- Upper seat for the spring that pushes down a knee lock's bolt, inside a brace's thigh tube.
- The tube is square inside, 16.2 mm, and the spring stands on its axis.
- Datum: the spring's upper end. The tube has a 3 mm cross hole 4 mm above it.
- Spring: 9 mm outside diameter, 18 mm long when the bolt is lifted. It pushes with up to 9 N.
- The bolt's head, 11.7 mm in diameter, comes no nearer than 18 mm below the datum.
- This part goes in from above. The spring is put in from below, out of sight, and must find its place by itself.
- Dry, enclosed space.
- 60 a year.

With only 9 N to carry, the work is in guiding a spring that nobody can see. A printed PA12 block does that without machining, with a mouth that takes the spring in from anywhere in the tube.

The block is 15.6 mm square, so it slides down the 16.2 mm tube with 0.3 mm on each side, and its square shape keeps the cross hole roughly in line. With its 1 mm corners it can still turn 2.6 degrees, which shifts the hole's ends by 0.35 mm, so a tapered punch through the tube's cross hole lines it up before the pin is driven. Its lower edge is chamfered for entry.

The socket is 9.9 mm in diameter and straight for 4 mm, which holds the spring upright on the tube's axis. Below that it needs a wide mouth: the tube lets the spring stand 3.6 mm off toward a wall and 5.1 mm into a corner. A mouth of 12.3 mm would lead in a spring only up to 1.65 mm off centre, and any other would stop on the cup's rim. So the mouth is a 45 degree funnel that widens to 20 mm, which takes a spring up to 5.5 mm off centre. That covers the corner and the 0.3 mm by which the cup itself can shift.

The funnel is wider than the block, so it cuts through the four sides and leaves the corners hanging down. A spring that touches a wall meets the funnel on both sides of the gap and slides inward. The block's corners are rounded by only 1 mm, because at 5 mm the spring's wire could catch outside them. The cup ends 9 mm below the datum, 9 mm clear of the bolt's head.

Above the seat are 8 mm of material. A 3.3 mm hole through the middle of it takes a 3 mm spring pin, which holds the cup in the tube. About 2.3 mm of nylon remain above and below the hole.

The model, in CadQuery:

```python
"""Spring cup. Seats the bolt's spring: z up from that seat, x along its pin."""

import cadquery as cq

SLIP = 0.3
EDGE = 0.4
SPAR_W = 19
SPAR_WALL = 1.4
SPAR_BORE = SPAR_W - 2 * SPAR_WALL
BOLT_SPRING = dict(wire=0.7, outer=9, active_coils=10, free_length=38, fitted_length=18)
CUP_DEPTH = 9
CUP_MOUTH = 20  # wider than the block, for a spring that stands in the tube's corner
CUP_ROOF = 8
CUP_PIN_D = 3

d = BOLT_SPRING["outer"] + 3 * SLIP

cup = (
    cq.Workplane("XY", origin=(0, 0, -CUP_DEPTH))
    .rect(SPAR_BORE - 2 * SLIP, SPAR_BORE - 2 * SLIP)
    .extrude(CUP_DEPTH + CUP_ROOF)
    .edges("|Z")
    .fillet(1)  # the spring can't catch outside such corners
    .faces("<Z")
    .edges()
    .chamfer(EDGE)
)

seat = (
    cq.Workplane("XZ")
    .polyline([
        (0, 0),
        (d / 2, 0),
        (d / 2, (CUP_MOUTH - d) / 2 - CUP_DEPTH),
        (CUP_MOUTH / 2, -CUP_DEPTH),
        (0, -CUP_DEPTH),
    ])
    .close()
    .revolve(360, (0, 0), (0, 1))
)

pin = (
    cq.Workplane("YZ", origin=(0, 0, CUP_ROOF / 2))
    .circle((CUP_PIN_D + SLIP) / 2)
    .extrude(SPAR_W, both=True)
)

result = cup.cut(seat).cut(pin)
```
